Half of the tall outer cover of an indoor delivery robot. Datum: the robot's vertical axis at floor level; this half lies at y > 0.
- Outer form, shared with the other half: radius 242.5 mm at 238.5 high, curving to 217.5 at 480, then 1° inward taper.
- The halves meet at y = 0. Behind each seam stands a steel rail with M3 threads at y = 8, heights 505, 630 and 755.
- Magnet pegs of a trim strip, 6.2 mm across, reach the rail at y = 8, heights 560 and 700.
- A scanner looks out between 260 and 302 high; keep that open from y = 25 forward.
- The top cap's lower edge, to be hidden, is 877 high at y = 0 and rises 15.5° forward.
- A dark panel shows through an opening from (x 0, z 750) by (±103, 810) to (±162, 903).
- Porters lift the robot by its covers: 245 N up at each seam.
- Moulds open in one straight line, without side cores. 2,000 a year.

The cover is over 600 mm tall and carries lifting loads, so I mould it in ABS with a 4 mm wall, which also helps the melt fill it, and paint it. The mould opens along y. Screw and magnet holes face sideways, across that draw, so they are drilled afterwards: six countersunk for M3 and four of 7.5 mm, which leave the pegs 0.6 mm all round. Each screw takes 245 / 3 = 82 N in a lift.

The edge stops 0.5 mm short of the seam plane. At two stretches of each seam the inner 2 mm is cut away, so the other half can lap behind and no light shows. Two hoop ribs, 4.5 mm high at 325 and 440, stiffen the wide lower part.

The lower edge lies at 302.5 and rounds down to the seams with 20 mm radius, ending within 23 mm of them, clear of the scanner. The rim starts 893 high at the seams, 16 mm above the cap's edge, and blends into the panel's opening.

The model, in CadQuery:

```python
"""Far shell."""

from math import cos, radians, sin, sqrt, tan
import cadquery as cq

WALL = 3
SHELL_WALL = 4  # the melt's way is 760 long
SEAM = 0.5  # half of the gap between two covers that are screwed to the same rail or tab
GAP = 1.5  # between covers that move or are located apart; a large moulding strays by 0.5 to 0.8
LAP = 2
LAP_Z = ((332, 432), (785, 870))
SEAM_SCREW_Y = 8
RING_TOP = 237
FLARE_FOOT = (242.5, RING_TOP + GAP)
WAIST_R, WAIST_Z, TAPER = 217.5, 480, 1
SHELL_EDGE_Z = 893
EDGE_SLOPE = 15.5
SHELL_SCREW_Z = (505, 630, 755)
STRIP_MAGNET_Z = (560, 700)
STRIP_HOLE = 7.5
RECESS_Z, RECESS_CORNER_R = (260, 302), 20
NECKLINE = ((0, 750), (65, 767), (103, 810), (133, 862), (162, 903), (200, 925))
NECK_CORNER_Y, NECK_CORNER_R, NECK_FALL = 92, 90, 20
CLEAR = {3: 3.4, 4: 4.5, 5: 5.5, 6: 6.6}  # ISO 273 clearance holes
SINK = {3: 6.8, 4: 9.3}  # countersinks for ISO 10642


def shell_r(z):
    """Outer radius of the shells: a cone above the waist and a tangent flare below."""
    if z >= WAIST_Z:
        return WAIST_R - (z - WAIST_Z) * tan(radians(TAPER))
    nr, nz = cos(radians(TAPER)), sin(radians(TAPER))
    dr, dz = FLARE_FOOT[0] - WAIST_R, FLARE_FOOT[1] - WAIST_Z
    flare = (dr * dr + dz * dz) / (2 * (dr * nr + dz * nz))
    return WAIST_R + flare * nr - sqrt(flare**2 - (z - WAIST_Z - flare * nz) ** 2)


def sink_tool(d, depth=8):
    """Cutter for a countersunk hole, with its seat at the origin and room for the head above."""
    hole, head = CLEAR[d] / 2, SINK[d] / 2
    return (
        cq.Workplane("XZ")
        .polyline([(0, -depth), (hole, -depth), (hole, hole - head), (head, 0), (head, depth), (0, depth)])
        .close()
        .revolve(360, (0, 0, 0), (0, 1, 0))
        .val()
    )


def hull(inset=0):
    """The solid of revolution that the shells are cut from."""
    top = 960
    foot, middle, waist = [(shell_r(z) - inset, z) for z in (FLARE_FOOT[1], 360, WAIST_Z)]
    return (
        cq.Workplane("XZ")
        .moveTo(*foot)
        .threePointArc(middle, waist)
        .lineTo(shell_r(top) - inset, top)
        .lineTo(0, top)
        .lineTo(0, FLARE_FOOT[1])
        .close()
        .revolve(360, (0, 0, 0), (0, 1, 0))
    )


def shell_seats(side, heights=SHELL_SCREW_Z):
    """Seats of the screws along both seams of a half cover; side is the sign of its y."""
    return [
        cq.Plane(
            origin=(s * sqrt(shell_r(z) ** 2 - SEAM_SCREW_Y**2), side * SEAM_SCREW_Y, z),
            xDir=(0, s, 0),
            normal=(s * cos(radians(TAPER)), 0, sin(radians(TAPER))),
        )
        for z in heights
        for s in (1, -1)
    ]


def hoop_ribs(heights):
    """Stiffening ribs round the inside of a shell."""
    ribs = cq.Workplane("XZ")
    for z in heights:
        root = shell_r(z) - WALL / 2
        ribs = ribs.polyline([(root, z - 1.3), (root, z + 1.3), (root - 7, z + 0.6), (root - 7, z - 0.6)]).close()
    return ribs.revolve(360, (0, 0, 0), (0, 1, 0))


def lap_zone():
    """The stretches of both seams where the shells lap."""
    width = LAP + 3 * SEAM
    zone = cq.Workplane("YZ", origin=(-300, 0, 0))
    for low, high in LAP_Z:
        zone = zone.moveTo(width / 2 - SEAM, (low + high) / 2).rect(width, high - low + 2 * GAP)
    return zone.extrude(600)


def far_shell_moulding():
    roof, horn = RECESS_Z[1] + SEAM, RECESS_Z[1] - RECESS_CORNER_R
    edge = [(y, SHELL_EDGE_Z + y * tan(radians(EDGE_SLOPE))) for y in (NECK_CORNER_Y, SEAM)]
    brow = edge[0][1] - (300 - NECK_CORNER_Y) * tan(radians(NECK_FALL))

    # a horn at each seam rounds the recess's end, and the rim blends into the neckline
    side = (
        cq.Workplane("YZ", origin=(-300, 0, 0))
        .polyline([(SEAM, horn), (WALL, horn), (WALL, roof), (300, roof), (300, brow), *edge])
        .close()
        .extrude(600)
        .edges(cq.selectors.NearestToPointSelector((0, WALL, roof)))
        .fillet(RECESS_CORNER_R)
        .edges(cq.selectors.NearestToPointSelector((0, *edge[0])))
        .fillet(NECK_CORNER_R)
    )
    neck = (
        cq.Workplane("XZ")
        .spline([(-x, z) for x, z in NECKLINE[:0:-1]] + list(NECKLINE))
        .lineTo(NECKLINE[-1][0], 1000)
        .lineTo(-NECKLINE[-1][0], 1000)
        .close()
        .extrude(-300)
    )
    return (
        hull()
        .cut(hull(SHELL_WALL))
        .union(hoop_ribs((325, 440)))
        .intersect(side)
        .cut(lap_zone().intersect(hull(SHELL_WALL / 2)))
        .cut(neck)
    )


part = far_shell_moulding()
for seat in shell_seats(1):
    part = part.cut(cq.Workplane(obj=sink_tool(3).moved(cq.Location(seat))))
for seat in shell_seats(1, STRIP_MAGNET_Z):
    part = part.cut(cq.Workplane(seat).circle(STRIP_HOLE / 2).extrude(8, both=True))

result = part
```
